- Holds one ball bearing of a cleaning roller against the outside of a flat steel plate.
- Bearing: 608, 8 × 22 × 7 mm, sealed, centred on a 19 mm hole in the plate.
- At the driven end a pulley with 35 mm flanges starts 11.6 mm from the plate.
- A belt guard leaves 50 mm of length and 37 mm of height round the shaft.
- The belt pulls across the shaft, 14.5 mm beyond the bearing's middle: 100 N in use, 250 N at stall. The roller's other bearing is 350 mm away.
- Water, detergent and dust.
- The same piece must serve both ends of two rollers: 12,000 a year.

Four places and 12,000 pieces a year justify a mould, and glass-filled PA6 keeps the seat stiff. A moulded bore is not round enough for a bearing, so the seat is moulded undersize and then bored to 22 H7. PA6 grows as it takes up water: 0.2% widens this bore by 0.04 mm, twice the 0.021 mm that H7 allows. The mouldings must therefore be conditioned in moist air before they are bored. A soaked seat still gets a little looser, which the outer ring can bear, as the belt's pull on it does not turn.

The seat is open toward the plate. The plate's 19 mm hole is smaller than the bearing, so the outer ring is trapped between the steel and a 2.5 mm lip with an 18 mm opening. No circlip is needed. The whole piece is 9.5 mm high and leaves 2.1 mm to the pulley.

At stall the bearing takes about 250 × (1 + 14.5/350) = 260 N, or 260 / (22 × 7) = 1.7 MPa on the seat. That is little for this plastic. The foot is 48 × 29 × 3 mm with two M4 screws 36 mm apart, set so that their heads just clear the boss.

The part in build123d (millimetres):

```python
"""Bearing housing."""

import math
from build123d import *

HOUSING_SCREWS = 36
BEARING_D, BEARING_W = 22, 7  # 608
UP = (0, 0, 1)
HERE = Location()


def tan(angle):
    return math.tan(math.radians(angle))


def seat(at, way, x=None):
    """A place at a point, with its z axis along way; a screw's head faces that way."""
    return Plane(at, x_dir=x, z_dir=way).location


def grid(x, y, z, way=UP):
    """Places at the corners of a rectangle, or at the ends of a line if one size is 0."""
    return [seat((u, v, z), way) for u in sorted({-x / 2, x / 2}) for v in sorted({-y / 2, y / 2})]


def rod(place, d, z0, z1, draft=0):
    """A round bar along a place's z axis, d across at z0, which narrows by draft toward z1."""
    start = Plane(place * Location((0, 0, z0), (0 if z1 > z0 else 180, 0, 0)))
    length = abs(z1 - z0)
    return Solid.make_cone(d / 2, d / 2 - length * tan(draft), length, start) if draft else Solid.make_cylinder(d / 2, length, start)


def holes(places, d, depth=12):
    """Holes along the screws at those places."""
    return [rod(place, d, 0.5, -depth) for place in places]


def outline(points):
    """A face through (x, y) corners; a third number rounds that corner."""
    face = Face(Wire.make_polygon([p[:2] for p in points]))
    for x, y, r in (p for p in points if len(p) == 3):
        face = face.fillet_2d(r, [face.vertices().sort_by_distance((x, y, 0))[0]])
    return face


def rectangle(x, y, r):
    return [(x[0], y[0], r), (x[1], y[0], r), (x[1], y[1], r), (x[0], y[1], r)]


def rounded(w, h, r):
    return outline(rectangle((-w / 2, w / 2), (-h / 2, h / 2), r)).outer_wire()


def taper(place, *rows):
    """A straight loft through rounded rectangles (z, width, height, corner radius) on a place."""
    return Solid.make_loft([place * Pos(0, 0, z) * rounded(w, h, r) for z, w, h, r in rows], ruled=True)


def tub(place, w, h, r, z0, z1, draft=0):
    """A rounded box, w x h at z0, which narrows by draft toward z1."""
    less = abs(z1 - z0) * tan(draft)
    return taper(place, (z0, w, h, r), (z1, w - 2 * less, h - 2 * less, r - less))


BEARING_SCREWS = grid(HOUSING_SCREWS, 0, 3)
stock = 0

with BuildPart() as housing:
    add(tub(HERE, HOUSING_SCREWS + 12, 29, 11, 0, 3, 2))
    add(rod(HERE, BEARING_D + 5.5, 3, BEARING_W + 2.5, 2))
    add(rod(HERE, BEARING_D - 2 * stock, 0, BEARING_W, 1 if stock else 0), mode=Mode.SUBTRACT)  # seat of a 608 bearing, H7
    add([rod(HERE, BEARING_D - 4, BEARING_W, BEARING_W + 2.5), *holes(BEARING_SCREWS, 4.5)], mode=Mode.SUBTRACT)

result = housing.part
```
